- Holds the main power switch on the side of a ride-on base, where a hand can reach it.
- Datum: lower edge of the side rail's outer face, at the switch's centreline; z up.
- Side rail: 30 mm high, with an 8 mm slot along z = 15 that takes M6 nuts.
- Switch: M12 bush, 12 mm long, centred at z = 52. Its body, 30 wide and 18 high, sits behind and must clear the rail. A panel nut 14 mm across flats goes in front.
- Room: a deck rail hangs down to z = 74; a caster's clamp begins 31.5 mm to the front.
- Load: a hand pulling or pushing the switch with 50 N.
- Indoor use; 5 a year.

A flat plate is enough, because the rail already gives a straight face to bolt to. It is laser-cut from 2 mm 5052-H32 and tumbled.

The worst load is an outward pull. 50 N acts 37 mm above the screws, which is 1.85 N m. Across the screw holes 48.8 mm of width remains, so the stress is about 57 MPa, well within this alloy.

The plate is 70 mm high and ends 4 mm below the deck rail. Its width of 62 mm leaves 0.5 mm to the caster's clamp.

Two 6.6 mm holes, 31 mm apart at z = 15, meet the rail's slot. Two screws stop the plate from turning when the switch is thrown. The switch hole is 12.3 mm for the 12 mm bush.

The part in OpenSCAD (millimetres):

```openscad
// Switch plate, drawn lying flat.
//
// The origin is the brief's datum, but y here is the brief's z (up); x runs to the front, and z points out from the rail.

$fn = 96;

PROFILE = 30;
FRAME_Z = 50;
CLEAR_M6 = 6.6;  // clearance hole
PANEL_W = 62;
PANEL_H = 70;
PANEL_T = 2;
PANEL_CORNER_R = 1;
PANEL_SCREW_PITCH = 31;
TOGGLE_Z = 102;
TOGGLE_BUSH_D = 12;
SIDES = [-1, 1];  // rear, front

module plate() {
    linear_extrude(PANEL_T)
        difference() {
            translate([-PANEL_W / 2, 0])
                offset(r = PANEL_CORNER_R) offset(delta = -PANEL_CORNER_R)
                    square([PANEL_W, PANEL_H]);
            translate([0, TOGGLE_Z - FRAME_Z])
                circle(TOGGLE_BUSH_D / 2 + 0.15);
            for (s = SIDES)
                translate([s * PANEL_SCREW_PITCH / 2, PROFILE / 2])
                    circle(d = CLEAR_M6);
        }
}

plate();
```
